A model coach for garden railways needs a removable arched roof, glossy grey, that overhangs the body all round and shows no fixings. Heights are from the body's underside, plan positions from its centre, in mm.

- Body: 338 x 100 outside. Its top edge follows an arch of radius 118.2 that peaks at 97.2.
- Inside faces of the thin side walls: 48.5 from the centre line at height 84. End walls: 167 from the middle at height 89. The roof must keep the side walls from being squeezed in.
- Four pillars end at height 88 at (±150, 0) and at 83 at (0, ±34). A 2.9 thread-forming screw stands 7.5 out of each.
- Four vents with 6.8 spigots sit along the crown at x = ±42 and ±126.
- The whole coach, 0.63 kg, may be lifted by the eaves.
- Sun and rain; 5,000 a year.

ABS suits a glossy sprayed shell, and a two-plate mould parted along the underside makes it in one shot, gated at the eave. The shell is 1.8 mm thick and 353 x 107, so it overhangs 7.5 mm at the ends and 3.5 at the sides. Its underside has the body's own radius and seats along the whole arch.

Bosses 5.8 mm across hang about 9 mm down to the pillars. Their pilot holes are 8.5 deep for the 7.5 of screw. Lifted by the eaves, the coach loads each screw with only 6.2/4 = 1.5 N.

Long ribs stand 0.2 mm inside the side walls, so a squeezed wall meets the roof almost at once; their tips are bevelled to lead in. Short ribs inside the ends have 0.4 mm, since length varies more. The ribs are 1.2 to 1.5 thick, more than the usual 60 % of the shell, so first mouldings must be checked for sink marks in the gloss. Four 7 mm holes take the vents.

The model, in FreeCAD:

```python
"""Roof. Origin under the crown, at the level of the body's underside."""

from math import radians, sqrt, tan
import FreeCAD as App
import Part
from FreeCAD import Vector

WALL = 2
DRAFT, PIN_DRAFT = 1, 0.6
SLOPE = tan(radians(DRAFT))
PLAY = 0.2  # between mouldings that move
SCREW_SHORT = 9.5
SCREW_LONG = 13
PILOT_D = 2.2
BOSS_D = 6
BODY_L = 338
BODY_W = 100
END_WALL = 2.6
CROWN, ROOF_R, ROOF_T, ROOF_L, ROOF_W = 99, 120, 1.8, 353, 107
ARCH_Z, ARCH_R = CROWN - ROOF_R, ROOF_R - ROOF_T
DOOR_PITCH = 84
DOORS = [(i - 1.5) * DOOR_PITCH for i in range(4)]
WINDOW_Z = 56.5
PILLARS = [Vector(way * x, way * y, top) for x, y, top in ((150, 0, 88), (0, 34, 83)) for way in (-1, 1)]  # hollow, for the roof's screws
VENT_HOLE = 7
ROOF_PLAY, ROOF_RIB_W, LOCATOR_Z = 0.4, 70, 83.5  # ribs under the roof locate it and hold the walls apart
GLASS_L = 320
RIB_T = 1.2
RIB_H = 3


def core_pin(d, depth):
    """A hole down from the surface, d across at its end and slightly drafted."""
    mouth = d / 2 + depth * tan(radians(PIN_DRAFT))
    return Part.makeCone(d / 2, mouth, depth, Vector(0, 0, -depth))


def arch(y, radius=ARCH_R):
    """Height of the roof's arch at y."""
    return ARCH_Z + sqrt(radius**2 - y**2)


def lean(z):
    """How far the inside of the body's walls has leant out at z."""
    return (z - WINDOW_Z) * SLOPE


def barrel(radius, x, length):
    """A cylinder about the arch's axis, from x towards -x, with its seam at the bottom."""
    return Part.makeCylinder(radius, length, Vector(x, 0, ARCH_Z), Vector(-1, 0, 0))


def block(length, width):
    """A box centred on the origin in plan, taller than the roof."""
    return Part.makeBox(length, width, 2 * CROWN, Vector(-length / 2, -width / 2, 0))


y = BODY_W / 2 - WALL + lean(LOCATOR_Z) - PLAY

roof = (
    barrel(ROOF_R, ROOF_L / 2, ROOF_L)
    .cut(barrel(ARCH_R, ROOF_L / 2, ROOF_L))
    .common(block(ROOF_L + 2, ROOF_W))
)

# bosses, trimmed to the arch
under_arch = barrel(ARCH_R + ROOF_T / 2, ROOF_L / 2, ROOF_L)
boss_r = BOSS_D / 2 - 0.1
for pillar in PILLARS:
    boss = Part.makeCone(boss_r, boss_r + SCREW_LONG * SLOPE, SCREW_LONG, pillar)
    roof = roof.fuse(boss.common(under_arch))

# ribs inside the ends
rib_x = BODY_L / 2 - END_WALL + lean(arch(ROOF_RIB_W / 2) - RIB_H) - ROOF_PLAY
end_rib = (
    barrel(ARCH_R + ROOF_T / 2, rib_x, RIB_T)
    .cut(barrel(ARCH_R - RIB_H + 0.3, rib_x, RIB_T))
    .common(block(ROOF_L, ROOF_RIB_W))
)
roof = roof.fuse(end_rib).fuse(end_rib.mirror(Vector(0, 0, 0), Vector(1, 0, 0)))

# ribs inside the sides, with a lead-in
top = arch(y) + ROOF_T / 2
profile = [(y - 1.4, LOCATOR_Z), (y - 0.7, LOCATOR_Z), (y, LOCATOR_Z + 2), (y, top), (y - 1.5, top)]
points = [Vector(-GLASS_L / 2, py, pz) for py, pz in profile]
side_rib = Part.Face(Part.makePolygon(points + points[:1])).extrude(Vector(GLASS_L, 0, 0))
roof = roof.fuse(side_rib).fuse(side_rib.mirror(Vector(0, 0, 0), Vector(0, 1, 0)))

pilot = core_pin(PILOT_D, SCREW_SHORT - 1).rotated(Vector(0, 0, 0), Vector(1, 0, 0), 180)
for pillar in PILLARS:
    roof = roof.cut(pilot.translated(pillar))

for x in DOORS:
    vent = Part.makeCylinder(VENT_HOLE / 2, 2 * ROOF_T, Vector(x, 0, CROWN - 2 * ROOF_T))
    roof = roof.cut(vent)

result = roof.removeSplitter()
Part.show(result)
```
